- Job: ties the tops of a height gauge's two steel columns, so that they bend together, and forms the slider's upper stop.
- Datum: the columns' top shoulders at z = 0, with axes at x = 0 and x = 33 mm.
- Columns: 15 mm in diameter below the shoulders. Above them, spigots of 12 mm (11.98) stand 20 mm high.
- Stop: a rubber ring of 20.6 mm outside diameter lies under the part round each column. The slider meets the rings with up to 20 N.
- Load: measuring puts 490 N mm of bending into one column.
- Assembly: the columns are secured only after the slider has been run up and down to check free travel. Tools reach the part from behind.
- The top is in view and must look closed. Height available above the shoulders: 30 mm, since they stand at 445 mm and the gauge is 475 mm high.
- Workshop air with oil film. 3,000 a year.

The part must grip two spigots without forcing them out of line, so each enters a plain 12 mm bore. Two M4 set screws from behind then hold it, 6 and 14 mm above the shoulder, once the slider runs freely.

At 3,000 a year I die-cast it in aluminium A380 and machine the bores and threads. A solid block would be thick and slow to cool. I core it from above instead, leaving side walls and a floor of about 2.5 mm. Sleeves 16.5 mm across at the top carry the bores over the full 20 mm of spigot. A rib behind each sleeve joins it to the rear wall and gives the screws about 8 mm of thread.

The outline is a slot shape, 29.5 mm wide at the top and 30 mm high, with 1° of draft. Its flat underside covers both rubber rings. A 1.3 mm deep rebate round the open top takes a thin cap.

The model, in build123d:

```python
"""Strut."""

from math import radians, tan
from build123d import *

DRAFT = 1
SPAN = 33
SPIGOT_D = 12
COLUMNS = [(0, 0), (SPAN, 0)]
STRUT_W = 29.5
STRUT_H = 30
STRUT_WALL = 2.5
SLEEVE_D = 16.5
SLEEVE_H = 20
STRUT_CAP_W, STRUT_CAP_Z = STRUT_W - 3.4, STRUT_H - 1.3
STRUT_SCREWS = [(x, z) for x, _ in COLUMNS for z in (6, 14)]
UP = (Align.CENTER, Align.CENTER, Align.MIN)
CUT = Mode.SUBTRACT


def posts(places, d, top, foot, draft=DRAFT):
    """Drafted round posts, d across at their free end."""
    grown = d / 2 + abs(top - foot) * tan(radians(draft))
    with BuildPart() as part, Locations([(x, y, min(top, foot)) for x, y in places]):
        Cone(*((grown, d / 2) if top > foot else (d / 2, grown)), abs(top - foot), align=UP)
    return part.part


def strut_body():
    rib = [(x, SPIGOT_D / 2 + 4) for x, _ in COLUMNS]
    with BuildPart() as part:
        with BuildSketch(Plane.XY.offset(STRUT_H)), Locations((SPAN / 2, 0)):
            SlotCenterToCenter(SPAN, STRUT_W)
        extrude(amount=-STRUT_H, taper=DRAFT)
        fillet(part.edges().group_by(Axis.Z)[0], 0.8)
        with BuildSketch(Plane.XY.offset(STRUT_H)), Locations((SPAN / 2, 0)):  # cored out under the cap
            SlotCenterToCenter(SPAN, STRUT_W - 2 * STRUT_WALL)
        extrude(amount=STRUT_WALL - STRUT_H, taper=1.5, mode=CUT)
        with BuildSketch(Plane.XY.offset(STRUT_CAP_Z)), Locations((SPAN / 2, 0)):
            SlotCenterToCenter(SPAN, STRUT_CAP_W + 0.3)
        extrude(amount=STRUT_H, mode=CUT)
        add(posts(COLUMNS, SLEEVE_D, SLEEVE_H, 1))
        with BuildSketch(Plane.XY.offset(1)), Locations(rib):
            Rectangle(7.5, 7)
        extrude(amount=SLEEVE_H - 1, taper=2)
    return part.part


with BuildPart() as part:
    add(strut_body())
    with Locations(COLUMNS):
        Hole(SPIGOT_D / 2)
    with Locations([Location((x, 0, z), (-90, 0, 0)) for x, z in STRUT_SCREWS]):
        Cylinder(2, STRUT_W, align=UP, mode=CUT)

result = part.part
```
